Across the foot of a robot's lift mast stands a wall that ties the two sides together and stops the lift at the bottom. Measured from the hall floor under the drive axle, x forward, its front face is at x = -106. It is welded to a floor at z = 35 and to side plates whose inner faces are at y = ±304. Above z = 180 the mast's columns, behind x = -132, leave 512 mm between them. Two rubber buffers with M8 studs stand at (-134, ±239) on a face at z = 247; in a fault they stop 125 kg from 0.52 m/s. A sensor bracket takes two M5 screws at (-175, 200) and (-157, 200) on that face. The lift's gearbox and stand fill x < -165, |y| < 67; below z = 195 the stand's 8 mm plate, at y = 55 to 63, runs further forward, and up to z = 140 it meets the wall's back and is welded to it. Cover panels are screwed to the front with M5 at y = ±270, z = 100 and 200, and a camera cable passes at y = 0, z = 58. Yearly need: 200.

One sheet can be both wall and buffer shelf, so this is 5 mm S235, laser-cut and bent once. It welds directly to the floor and side plates.

The web is 608 mm wide up to z = 230, to meet both side plates. Above that it narrows to 510 mm, and the flange passes between the columns with 1 mm a side. The flange runs back 80 mm at z = 247. The buffers' axes lie only 23 mm behind the web, which keeps the lever on the bend short when the lift lands.

A notch from x = -150 backward, 230 mm wide, lets the gearbox and its stand rise through the flange. The buffers get 9 mm clearance holes. The panels and the sensor bracket get M5 threads in the sheet, so their screws need no loose nuts. The cable hole is 20 mm and takes a rubber grommet.

The model, in FreeCAD:

```python
"""Front bulkhead."""

import math

import FreeCAD as App
import Part
from FreeCAD import Vector

SIDES = (1, -1)  # left, right
CLEARANCE = {3: 3.4, 4: 4.5, 5: 5.5, 6: 6.6, 8: 9, 10: 11, 12: 13.5, 14: 15.5, 16: 17.5}
GROUND_CLEARANCE, FLOOR_T = 25, 10
FLOOR = GROUND_CLEARANCE + FLOOR_T  # top of the chassis floor
BASE_RADIUS = 741
BLEND = 12
FORK_Z = 1083
BULKHEAD_T = 5
FOOT_Y = (304, 312)
BULKHEAD_SHOULDER = 17
FRONT_BULKHEAD_X, FRONT_FLANGE_X, FRONT_FLANGE_HALF, FRONT_CABLE_Z = -106, -186, 255, 58
FLANGE_NOTCH = (-150, 115)
INFILL_SCREWS = [(270, 100), (270, 200)]
LIFT_RANGE = (-746, 2190)  # the lift's travel down and up from FORK_Z
BUFFER_AT, BUFFER_SIZE = (-134, 239), (30, 30, 8, 20)  # diameter, height, thread, stud
LIMIT_SENSOR_AT = (-166, 222)
SENSOR_ANGLE = (36, 30, 144, 18, 4)
CARRIAGE_Z = (-60, 232)
BULKHEAD_GROMMET = (20, 15)


def both_sides(points):
    return [(x, s * y) for s in SIDES for x, y in points]


def block(xs, ys, zs):
    return Part.makeBox(xs[1] - xs[0], ys[1] - ys[0], zs[1] - zs[0], Vector(xs[0], ys[0], zs[0]))


def drill(places, way, d, depth):
    """Cylinders that start at places and run along way."""
    return [Part.makeCylinder(d / 2, depth, place, way) for place in places]


def bent(corner, foot, end, t, y):
    """The section at y of a sheet of thickness t that rises from foot to corner (x, z) and bends toward -X to end; the inside radius is t."""
    x, z = corner
    centre = Vector(x - 2 * t, y, z - 2 * t)
    diagonal = Vector(math.sqrt(0.5), 0, math.sqrt(0.5))

    def line(a, b):
        return Part.LineSegment(Vector(a[0], y, a[1]), Vector(b[0], y, b[1])).toShape()

    def bend(radius):
        return Part.Arc(centre + Vector(radius, 0, 0), centre + diagonal * radius, centre + Vector(0, 0, radius)).toShape()

    edges = [
        line((x, foot), (x, z - 2 * t)),
        bend(2 * t),
        line((x - 2 * t, z), (end, z)),
        line((end, z), (end, z - t)),
        line((end, z - t), (x - 2 * t, z - t)),
        bend(t),
        line((x - t, z - 2 * t), (x - t, foot)),
        line((x - t, foot), (x, foot)),
    ]
    return Part.Face(Part.Wire(edges))


def about(centre, size):
    return (centre - size / 2, centre + size / 2)


FAR = 2 * BASE_RADIUS
FRONT_FLANGE_Z = FORK_Z + LIFT_RANGE[0] + CARRIAGE_Z[0] - BUFFER_SIZE[1]


def angle_screws(size):
    _, foot, _, pitch, t = size
    return [(x, 2 * t - foot) for x in about(0, pitch)]


SENSOR_ANGLE_SCREWS = [(LIMIT_SENSOR_AT[0] + x, LIMIT_SENSOR_AT[1] + y) for x, y in angle_screws(SENSOR_ANGLE)]

section = bent((FRONT_BULKHEAD_X, FRONT_FLANGE_Z), FLOOR, FRONT_FLANGE_X, BULKHEAD_T, -FRONT_FLANGE_HALF)
wall = section.extrude(Vector(0, 2 * FRONT_FLANGE_HALF, 0))
wall = wall.fuse(block((FRONT_BULKHEAD_X - BULKHEAD_T, FRONT_BULKHEAD_X), (-FOOT_Y[0], FOOT_Y[0]), (FLOOR, FRONT_FLANGE_Z - BULKHEAD_SHOULDER))).removeSplitter()

notch = block((-FAR, FLANGE_NOTCH[0]), (-FLANGE_NOTCH[1], FLANGE_NOTCH[1]), (FLOOR, FRONT_FLANGE_Z))
notch = notch.makeFillet(BLEND, [e for e in notch.Edges if e.BoundBox.ZLength > 1])
wall = wall.cut(notch)  # round the lift's gearbox

back, down = Vector(-1, 0, 0), Vector(0, 0, -1)
holes = drill([Vector(FRONT_BULKHEAD_X, 0, FRONT_CABLE_Z)], back, BULKHEAD_GROMMET[0], BULKHEAD_T)
holes += drill([Vector(FRONT_BULKHEAD_X, side * y, z) for side in SIDES for y, z in INFILL_SCREWS], back, 5, BULKHEAD_T)
holes += drill([Vector(x, y, FRONT_FLANGE_Z) for x, y in both_sides([BUFFER_AT])], down, CLEARANCE[8], BULKHEAD_T)
holes += drill([Vector(x, y, FRONT_FLANGE_Z) for x, y in SENSOR_ANGLE_SCREWS], down, 5, BULKHEAD_T)
wall = wall.cut(holes).removeSplitter()

result = wall
Part.show(result)
```
